- Line crews hang a portable loadbreak tool beside the upper contact of a fuse cutout before they open it under load. Design what it hangs from, on both sides of the fuseholder.
- The tool fits 9.5 mm round bar and pulls down with 200 N on one side, about 40 mm in front of the supporting bracket.
- Datum: the bracket's flat front face, on its centreline. The bracket is 5 mm steel, 32 mm wide. Its two 4.2 mm holes, for 4 mm rivets, are level with the datum, 7.5 mm each side of it.
- The fuseholder swings in from the front. At this height it is 32.6 mm wide. Shut, its 32 mm round body has its axis 26.5 mm in front of the datum, and it needs about 3 mm of over-travel toward the bracket.
- Crews close it from the ground with a stick, so it arrives off centre.
- Outdoors, -40 to 55 °C, for decades.
- 100,000 cutouts a year, one set each.

Since the tool wants 9.5 mm round bar on both sides, one bent rod makes both hooks and the base that joins them, with no weld. It is S355, galvanised after bending, milling and drilling.

- **Legs:** 47 mm between centres, so 37.5 mm clear. The 32.6 mm holder passes with 2.4 mm each side.
- **Horns:** each leg curls up at 24 mm radius and its tip ends 38 mm higher, so the tool can't slide off the front.
- **Flare:** the horns lean out 27 degrees. The opening widens toward the front and guides a holder that arrives off centre.
- **Base:** milled flat on both sides to 6.5 mm. The load twists it with 200 N × 36.5 mm = 7.3 N·m, which a round rod would pass to the bracket along a line only. The thinner base also leaves about 3 mm between rivet heads and holder for over-travel.
- **Rivet holes:** two of 4.2 mm, with 1.4 mm of steel above and below at the flats.

The model, in CadQuery:

```python
"""Loadbreak hook.

Origin on the rod's axis in the middle of the base, 3.25 mm in front of the bracket's face; -x is to the front, -y is up.
"""

from math import cos, radians, sin
import cadquery as cq

HOOK_D = 9.5
HOOK_SPAN = 47
HOOK_BASE_R = 12
HOOK_LEG = 24.5
HOOK_R, HOOK_ANGLE, HOOK_FLARE, HOOK_TIP, HOOK_RIVET_Z = 24, 125, 27, 6, 7.5
HOOK_FLAT, HOOK_FLAT_L, HOOK_RUN_OUT = 6.5, 22, 6
HOOK_HOLE = 4.2


def hook_path():
    """One half of the rod, from the middle of its base to a tip."""
    out = cq.Vector(0, -cos(radians(HOOK_FLARE)), sin(radians(HOOK_FLARE)))
    base = cq.Vector(0, 0, HOOK_SPAN / 2 - HOOK_BASE_R)
    leg = cq.Vector(-HOOK_BASE_R, 0, HOOK_SPAN / 2)
    ahead = cq.Vector(-1, 0, 0)
    s, c = sin(radians(HOOK_ANGLE)), cos(radians(HOOK_ANGLE))
    curl = leg + ahead * HOOK_LEG
    end = curl + (ahead * s + out * (1 - c)) * HOOK_R
    return cq.Wire.assembleEdges([
        cq.Edge.makeLine(cq.Vector(0, 0, 0), base),
        cq.Edge.makeTangentArc(base, cq.Vector(0, 0, 1), leg),
        cq.Edge.makeLine(leg, curl),
        cq.Edge.makeTangentArc(curl, ahead, end),
        cq.Edge.makeLine(end, end + (ahead * c + out * s) * HOOK_TIP),
    ])


hook = (
    cq.Workplane("XY")
    .circle(HOOK_D / 2)
    .sweep(hook_path())
    .mirror("XY", union=True)
)

flats = (
    cq.Workplane("XZ")
    .moveTo(-HOOK_FLAT / 2 - HOOK_RUN_OUT, 0)
    .slot2D(HOOK_FLAT_L + 2 * HOOK_RUN_OUT, 2 * HOOK_RUN_OUT, 90)
    .moveTo(HOOK_FLAT / 2 + HOOK_RUN_OUT, 0)
    .rect(2 * HOOK_RUN_OUT, HOOK_SPAN)
    .extrude(HOOK_D, both=True)
)

rivet_holes = (
    cq.Workplane("YZ")
    .pushPoints([(0, side * HOOK_RIVET_Z) for side in (1, -1)])
    .circle(HOOK_HOLE / 2)
    .extrude(HOOK_D, both=True)
)

result = hook.cut(flats).cut(rivet_holes)
```
